- Holds a thin screen in place while resin is cast round it, then serves as its earth connection. Four per bushing, 24,000 a year.
- Datum: the screen's outer surface, 62 mm across, with distances measured outward.
- Screen: 0.5 mm brass with a 2 mm hole for this part. Other holes begin 2.8 mm from its centre. The joint must conduct and survive 160 °C.
- Inside the screen, 18 mm away, is a rod at 23.4 kV: nothing sharp may face it.
- Resin surface at 13.2 mm. The outer face must stand clear of it, yet pass under a clamp ring of 90 mm bore, at 14.0 mm.
- Outer end takes an M4 × 8 screw: first the mould's, later one with an earth lug.
- Must neither turn nor pull out of the resin. Current is about 0.1 mA.

The current is trivial, so fit and grip set the shape. It is turned from 8 mm brass that can be riveted, 13.5 mm from seat to face: 0.3 mm above the resin, and 0.35 mm under the ring at the edges of its flat face.

The seat is only 5 mm across. On a 31 mm radius its rim then stands 0.1 mm off the screen, which solder fills, and it stays clear of the neighbouring holes. A 1.9 mm spigot passes through the screen, and its end is spun to a smooth dome 3.5 mm across and 0.8 high, so the rod faces no edge.

A neck of 6.5 mm, 2 mm wide, keys the part against pull; knurling on the head, drawn plain, resists the screw's torque. The M4 hole is tapped 8 mm and drilled 10. It ends 2.9 mm above the seat, so it stays blind and resin cannot enter from below.

CAD program (build123d, mm):

```python
"""Screen terminal. As riveted; z = 0 is the seat that lies on the screen."""

from math import radians, tan
from build123d import *

DRILL_POINT = 140
SCREEN_T = 0.5
TERMINAL_D, TERMINAL_L, TERMINAL_CHAMFER = 8, 13.5, 0.3
NECK_D, NECK_FROM, NECK_W = 6.5, 4, 2  # keys it in the resin
SEAT_D, SEAT_L = 5, 2  # narrow, to lie within 0.1 of the curved screen
SPIGOT_D = 1.9
SPIGOT_L = SCREEN_T + 0.05
RIVET_D, RIVET_H = 3.5, 0.8  # the spigot's end, spun to a smooth dome inside the screen
EARTH_D, EARTH_PITCH, EARTH_MOUTH_D = 4, 0.7, 4.4  # ISO 261 M4, for the earth lug's screw
EARTH_DEPTH, EARTH_DRILLED = 8, 10


def tapped_hole(face_z, d, pitch, mouth_d, depth, drilled):
    """Half section of a countersunk blind thread with its tap drill."""
    core_r = (d - pitch) / 2
    point = core_r / tan(radians(DRILL_POINT / 2))
    steps = [(0, 0), (0, drilled + point), (core_r, drilled), (core_r, depth),
             (d / 2, depth), (d / 2, (mouth_d - d) / 2), (mouth_d / 2, 0)]
    return [(r, face_z - down) for r, down in steps]


# The head is knurled against the screw's torque, and drawn plain
with BuildPart() as terminal:
    with BuildSketch(Plane.XZ) as section:
        with BuildLine():
            Polyline((RIVET_D / 2, -SPIGOT_L), (0, -SPIGOT_L), (0, -SPIGOT_L - RIVET_H))
            TangentArc((0, -SPIGOT_L - RIVET_H), (RIVET_D / 2, -SPIGOT_L), tangent=(1, 0))
        make_face()
        Rectangle(SPIGOT_D / 2, SPIGOT_L, align=(Align.MIN, Align.MAX))
        Rectangle(TERMINAL_D / 2, TERMINAL_L, align=Align.MIN)
        chamfer(section.vertices().group_by(Axis.X)[-1].sort_by(Axis.Y)[-1], TERMINAL_CHAMFER)
        with Locations((SEAT_D / 2, 0)):
            Rectangle(TERMINAL_D, SEAT_L, align=Align.MIN, mode=Mode.SUBTRACT)
        with Locations((NECK_D / 2, NECK_FROM)):
            Rectangle(TERMINAL_D, NECK_W, align=Align.MIN, mode=Mode.SUBTRACT)
        Polygon(tapped_hole(TERMINAL_L, EARTH_D, EARTH_PITCH, EARTH_MOUTH_D, EARTH_DEPTH, EARTH_DRILLED),
                align=None, mode=Mode.SUBTRACT)
    revolve(axis=Axis.Z)

result = terminal.part
```
